Two equal plates, 14 mm apart, form the lever that closes a circuit breaker's contacts. Design the plate; 20,000 a year.

Positions are (rearward, up) from its 9.45 mm pivot, in mm, with the lever down. Pressed 6 mm pins carry a cam roller at (25.3, −25.6) and a spring roller at (48.4, 37.1). A cam raises the lever by 24.4° against 964 N; released, it falls and does three things:

- drives a toggle's 6 mm pin from (18.0, 27.0) past its dead centre at (24.5, 18.3); the breaker's opening spring then takes it to its stop at (24.5, 17.1)
- lands on a buffer, whose face is 55.7 rearward at height 38
- lets the camshaft's overrun tooth pass; until then it must catch it. The tooth sweeps a radius of 19 about (16, −42), its hub one of 11. It passes the cam roller's eye only while the lever is raised.

Until the spring is charged again, a tripped toggle's pin at (12.5, 24.4) must be kept from rising back. A 5.95 mm crank pin is pushed in through the lever at (46.9, 20.1).

Every contact of this lever lies in one plane, so a flat blank can do all its jobs. I cut it from 3.04 mm 16MnCr5 and case-harden it, because its edges strike and slide.

A rounded nose at (25.2, 25.0) pushes the toggle's pin down. With the heel on the buffer the pin is at height 18.1, 0.2 mm past dead centre, and the buffer's give carries it further. Beyond it a guard at (14.2, 32.0) stands over the tripped pin and keeps it there until the lever is raised. The heel, rounded by 4 mm, meets the buffer.

A spur below the pivot deals with the camshaft. Raised, its tip is about 13 mm from the shaft's axis, in the tooth's way; with the lever down its tip is 22 mm away, and the tooth passes at 19. The edge is hollowed round the tooth's hub, with room for 3° while the buffer gives.

The roller pins sit in 5.98 mm holes, a press fit. Each takes up to 482 N, or 482 / (6 × 3.04) = 26 MPa. A 6.5 mm hole lets the crank's pin through. The fitting eyes are ground after hardening.

CAD program (FreeCAD, mm):

```python
"""Drive lever. One of two hooks. The nose straightens the toggle; the guard beyond it keeps the toggle unlatched until the spring is charged.
The heel ends the closing stroke on the buffer."""

from math import acos, asin, atan2, cos, degrees, dist, radians, sin
import FreeCAD as App
import Part
from FreeCAD import Vector


def polar(centre, radius, angle):
    return centre[0] + radius * cos(radians(angle)), centre[1] + radius * sin(radians(angle))


def heading(a, b):
    return degrees(atan2(b[1] - a[1], b[0] - a[0]))


def turned(point, centre, angle):
    return polar(centre, dist(centre, point), heading(centre, point) + angle)


def apex(a, from_a, b, from_b, side=1):
    """The point at the given distances from a and b, left of the line from a to b (right of it with side -1)."""
    base = dist(a, b)
    return polar(a, from_a, heading(a, b) + side * degrees(acos((from_a**2 + base**2 - from_b**2) / (2 * from_a * base))))


SHEET = 3.04
TIGHT = 0.02
PIN = 6
EYE = 6.5  # radius of a link's end
SHAFT_AT = (-106, 110)
CRANK_R = 24
TOGGLE_ARM = 123
TOGGLE_PIN = polar(SHAFT_AT, CRANK_R, TOGGLE_ARM)
PIVOT_D = 9.5
CAM_AT = (-150, 68)
CAM_BASE = 9.6
CAM_RELIEF = 2.2
DOG_HUB = 11
DRIVE_AT = (-166, 110)
DRIVE_HUB = 9
SPUR_AT, SPUR_R = polar(DRIVE_AT, 30, -99), 2  # catches the dog until the drive lever has fallen
ROLLER_R, ROLLER_ARM = 7, 36
ROLLER_AT = apex(DRIVE_AT, ROLLER_ARM, CAM_AT, CAM_BASE + CAM_RELIEF + ROLLER_R)
NOSE_R, NOSE_AT, GUARD_AT = 4, polar(DRIVE_AT, 35.5, 44.8), polar(DRIVE_AT, 35, 66)
SPRING_PIN = polar(DRIVE_AT, 61, 37.5)
ANVIL_Z = (142, 168)
CUSHION_Z = (ANVIL_Z[0], 154)
FACE_Y = -110.3
DRIVE_HEEL, DRIVE_OVERRUN = (FACE_Y - NOSE_R, sum(CUSHION_Z) / 2), 3  # lands on the buffer, which gives by less than so many degrees


def outline(*stations):
    """A face bounded anticlockwise by tangents: a station is a corner (u, v), or (u, v, r) for an arc about it, hollow if r is negative."""
    stations = [(s[:2], s[2] if len(s) > 2 else 0) for s in stations]
    following = stations[1:] + stations[:1]
    normals = [heading(a, b) + degrees(asin((ra - rb) / dist(a, b))) - 90 for (a, ra), (b, rb) in zip(stations, following)]
    edges = []
    for k, ((a, ra), (b, rb)) in enumerate(zip(stations, following)):
        if ra:
            wrap = (normals[k] - normals[k - 1]) % 360 - 360 * (ra < 0)
            points = [Vector(0, *polar(a, ra, normals[k - 1] + wrap * part)) for part in (0, 0.5, 1)]
            edges.append(Part.Arc(*points).toShape())
        edges.append(Part.LineSegment(Vector(0, *polar(a, ra, normals[k])), Vector(0, *polar(b, rb, normals[k]))).toShape())
    return Part.Face(Part.Wire(edges))


def rounds(point, d):
    """A hole's cylinder along x, through the sheet."""
    return Part.makeCylinder(d / 2, SHEET, Vector(0, *point), Vector(1, 0, 0))


def drive_hook():
    return outline((*DRIVE_AT, DRIVE_HUB), (*SPUR_AT, SPUR_R), (*polar(DRIVE_AT, 23, -74), -4), (*polar(CAM_AT, 19.5, 97), -3.5), (*ROLLER_AT, EYE), (*polar(DRIVE_AT, 42, 0), 7),
                   (*DRIVE_HEEL, NOSE_R), (*SPRING_PIN, EYE), (*GUARD_AT, NOSE_R), (*NOSE_AT, NOSE_R), (*polar(DRIVE_AT, 35, 29), -4.5), (*polar(DRIVE_AT, 33, 5), -5))


lever = drive_hook().extrude(Vector(SHEET, 0, 0))
lever = lever.cut(rounds(turned(CAM_AT, DRIVE_AT, DRIVE_OVERRUN), 2 * DOG_HUB))  # clears the dog's hub while the buffer gives
for point, d in ((DRIVE_AT, PIVOT_D), (ROLLER_AT, PIN - TIGHT), (SPRING_PIN, PIN - TIGHT), (TOGGLE_PIN, PIN + 0.5)):  # the last lets the crank's pin through
    lever = lever.cut(rounds(point, d))

result = lever.translated(Vector(0, -DRIVE_AT[0], -DRIVE_AT[1]))
Part.show(result)
```
